This wheel drives the rubber track of a two-tonne excavator. It wears and is replaced in hire depots, so it has to come off its hub alone.

- Hub: 140 mm spigot, eight M10 screws on a 165 mm circle.
- Belt: 48 mm pitch. Round the wheel, its pitch line runs 145 mm from the axle, its inner face 133 mm and its outer face 165 mm.
- Windows in the belt for the drive: 26 mm along, 24 mm across.
- Torque: 1,300 Nm, 1,500 at most, both ways, at up to 80 rpm.
- Sand, mud and stones, without lubrication.
- 600 a year.

The belt sets the teeth: 2π × 145 / 48 = 19.

I cut the wheel from 19 mm C45 plate by plasma, drill its holes and induction-harden the teeth, which run dry in grit. A casting would need a pattern for a shape that is flat anyway. The 19 mm leave 2.5 mm on each side in the belt's windows.

Between the teeth the wheel lies at 132.7 mm, so it carries the belt's inner face. The teeth end at 152 mm, 13 mm short of the belt's outside. They taper from about 23 mm to 11 mm, so they enter the 26 mm windows freely and shed dirt. If one tooth takes the full torque at its tip, 9.9 kN × 19 mm bends its foot with about 115 MPa.

The bore is 141 mm, for the spigot, with eight 11 mm holes round it.

The model, in CadQuery:

```python
"""Sprocket."""

import math
import cadquery as cq

T19 = 19.05
CLEAR = {4: 4.5, 6: 6.6, 8: 9, 10: 11, 12: 13.5, 16: 17.5, 20: 21}  # holes for screws
SPROCKET_TEETH = 19
BELT_INSIDE = 133
DRIVE_SPIGOT = 140
DRIVE_CIRCLE = 82.5
DRIVE_BOLTS = 8


def xy(radius, angle):
    return (radius * math.cos(math.radians(angle)), radius * math.sin(math.radians(angle)))


def from_axis(edge):
    return math.hypot(edge.Center().x, edge.Center().y)


root, tip, step = BELT_INSIDE - 0.3, BELT_INSIDE + 19, 360 / SPROCKET_TEETH
foot = root / math.cos(math.radians(step / 2 - 4.9))
middle = (foot + tip) / 2
tooth = [(foot, -4.9), (tip, -2), (tip, 2), (foot, 4.9)]

result = (
    cq.Workplane("XY", origin=(0, 0, -T19 / 2))
    .polyline([xy(radius, k * step + angle) for k in range(SPROCKET_TEETH) for radius, angle in tooth])
    .close()
    .extrude(T19)
    # rounded feet and tips of the teeth
    .edges("|Z")
    .filter(lambda e: from_axis(e) < middle)
    .fillet(5)
    .edges("|Z")
    .filter(lambda e: from_axis(e) > middle)
    .fillet(3)
    # spigot and drive bolts
    .faces(">Z")
    .workplane(origin=(0, 0, 0))
    .hole(DRIVE_SPIGOT + 1)
    .faces(">Z")
    .workplane(origin=(0, 0, 0))
    .polarArray(DRIVE_CIRCLE, 180 / DRIVE_BOLTS, 360, DRIVE_BOLTS)
    .hole(CLEAR[10])
)
```
